- Plate that carries a fibre splicer's alignment mechanism and closes the arc chamber from below.
- Datum: top face, under the arc; x along the fibre, which runs 25 above.
- Chamber wall: 103 x 84, corners 3.5; 2.9 screws at (±48, ±38.5).
- Optics block: M3 screws (0, ±6.5), 2 mm dowels (0, ±11.5). Two 8 mm camera tubes slope from the arc at 45° toward ±y.
- Rails 25 x 5 along x, centred (±27, 0), sunk 0.5; M2 screws 7.5 either side.
- Motor cradles: M2 screws (±20, 19), (±31.5, 19).
- Right alignment arm, repeated half round: leaf spring clamped up to y -27, M2 at (10.5, -29.5) and (10.5, -35), dowels (6.5, -35) and (14.5, -35); screw heads 4 across and 1.6 high beneath it at y -20.5 and -12.5; spring screw M2 (10.5, 10); lifting nut (10.5, 25), hexagon 6 x 3.2 with 4.95 neck, travel ±0.4; motor below, M2 at y 15 and 35.
- Forces under 5 N. 1,500 a year.

Forces are small; position is what counts. I mill the plate from 6061 aluminium, 6 mm thick, and cut every locating hole and slot from above in one set-up, so the dowels, rails and leaf springs agree with each other.

The thickness suits the lifting nut. A slot from below, 9 x 6.05 and 4 deep, keeps the 3.2 mm hexagon from turning and gives it 0.8 of travel, stopped by the 2 mm left above, which has a 5 mm bore for the neck.

The sloping camera tubes would need angled holes. Instead each window is two pockets of 14.8 x 8.4, one from each face and 3 mm apart along y, which follow the slope with straight cuts.

Rail slots are 5.2 wide: the rail is pushed against one wall while it is tightened. Pockets 3 mm deep clear the screw heads under the arms, and their edge at y -27 is where the leaf starts to bend. The plate is anodised.

CAD program (FreeCAD, mm):

```python
"""Bed."""

import FreeCAD as App
import Part
from FreeCAD import Vector

SIDES = (1, -1)  # right, left
FIBRE_Z = 113
BED_Z = 88
BED = (103, 84, 6)
BED_SCREWS = [(x, y) for x in (48, -48) for y in (38.5, -38.5)]
ARM = FIBRE_Z - BED_Z  # the leaf spring bends as far beside the fibre as under it, so the arm moves the fibre at 45 degrees
STAND_X = 10.5
LEAF_FREE = 4
LEAF_SCREW_Y = (-29.5, -35)
DOWEL = (2, 5)
LEAF_DOWELS = [(4, -35), (-4, -35)]
OPTICS_DOWEL_Y = 11.5
RETURN_Y = 10
ALIGN = 0.4
PLUNGER_HEX = 3.2
PLUNGER_BORE = 5
PLUNGER_SLOT = (9, 6.05)
CAMERA_WINDOW, STAND_POCKET = (8.4, 14.8), (8.5, 23, 3)
OPTICS_SCREW_Y = 6.5
MOTOR_HOLES = 20
FEED_Y = 19
RAIL = (25, 5, 3.6)
RAIL_Z = BED_Z - 0.5
GUIDE_ROOM = 0.2  # each rail is screwed down against one wall of its slot, and has this room at the other
STAGE_X = 27
CRADLE_SCREW_X = (20, 31.5)
CRADLE_SINK = 1
RAIL_SCREW_X = (STAGE_X - 7.5, STAGE_X + 7.5)


def pad(points, size, r, z0, z1):
    """Blocks with rounded corners."""
    blocks = []
    for x, y in points:
        block = Part.makeBox(size[0], size[1], z1 - z0, Vector(x - size[0] / 2, y - size[1] / 2, z0))
        upright = [e for e in block.Edges if abs(e.tangentAt(e.FirstParameter).z) > 0.9]
        blocks.append(block.makeFillet(r, upright))
    return Part.makeCompound(blocks)


def posts(points, d, z0, z1):
    """Round bosses or holes, d across."""
    return Part.makeCompound([Part.makeCylinder(d / 2, z1 - z0, Vector(x, y, z0)) for x, y in points])


def turned_pair(*points):
    return [(s * x, s * y) for s in SIDES for x, y in points]


def bed_holes():
    """Diameter and places of each kind of hole."""
    return {"screws": (3.4, BED_SCREWS + turned_pair((0, OPTICS_SCREW_Y))),
            "rails": (2.4, [(s * x, 0) for s in SIDES for x in RAIL_SCREW_X]),
            "cradles": (2.4, [(s * x, FEED_Y) for s in SIDES for x in CRADLE_SCREW_X]),
            "plungers": (PLUNGER_BORE, turned_pair((STAND_X, ARM))),
            "dowels": (DOWEL[0], turned_pair((0, OPTICS_DOWEL_Y), *[(STAND_X + x, y) for x, y in LEAF_DOWELS])),
            "threads": (2, turned_pair(*[(STAND_X, y) for y in (*LEAF_SCREW_Y, RETURN_Y, ARM - MOTOR_HOLES / 2, ARM + MOTOR_HOLES / 2)]))}


def bed_pockets():
    """Centre, size, corner radius and depth of each kind of pocket; a negative depth is cut from below. A camera's window steps with its slant."""
    t = BED[2]
    return {
        "camera window": ((0, ARM + t / 4), CAMERA_WINDOW, 3, t / 2),
        "pocket under a flexure": (
            (STAND_X, (STAND_POCKET[1] - LEAF_FREE) / 2 - ARM), STAND_POCKET[:2], 1.6, STAND_POCKET[2]),
        "slot for a rail": (
            (STAGE_X, GUIDE_ROOM / 2), (RAIL[0] + 3.4, RAIL[1] + GUIDE_ROOM), 1.6, BED_Z - RAIL_Z),
        "lower half of a camera window": ((0, ARM + 3 * t / 4), CAMERA_WINDOW, 3, -t / 2),
        "slot for a plunger": ((STAND_X, ARM), PLUNGER_SLOT, 1.6, -PLUNGER_HEX - 2 * ALIGN),
    }


t, pockets, holes = BED[2], bed_pockets(), bed_holes()
bed = pad([(0, 0)], BED[:2], 3.5, -t, 0)
for centre, size, r, depth in pockets.values():
    z0, z1 = (-depth, 0) if depth > 0 else (-t, -t - depth)
    bed = bed.cut(pad(turned_pair(centre), size, r, z0, z1))
for d, places in holes.values():
    bed = bed.cut(posts(places, d, -t, 0))
bed = bed.cut(posts(holes["cradles"][1], 4.5, -t, CRADLE_SINK - t))

result = bed.removeSplitter()
Part.show(result)
```
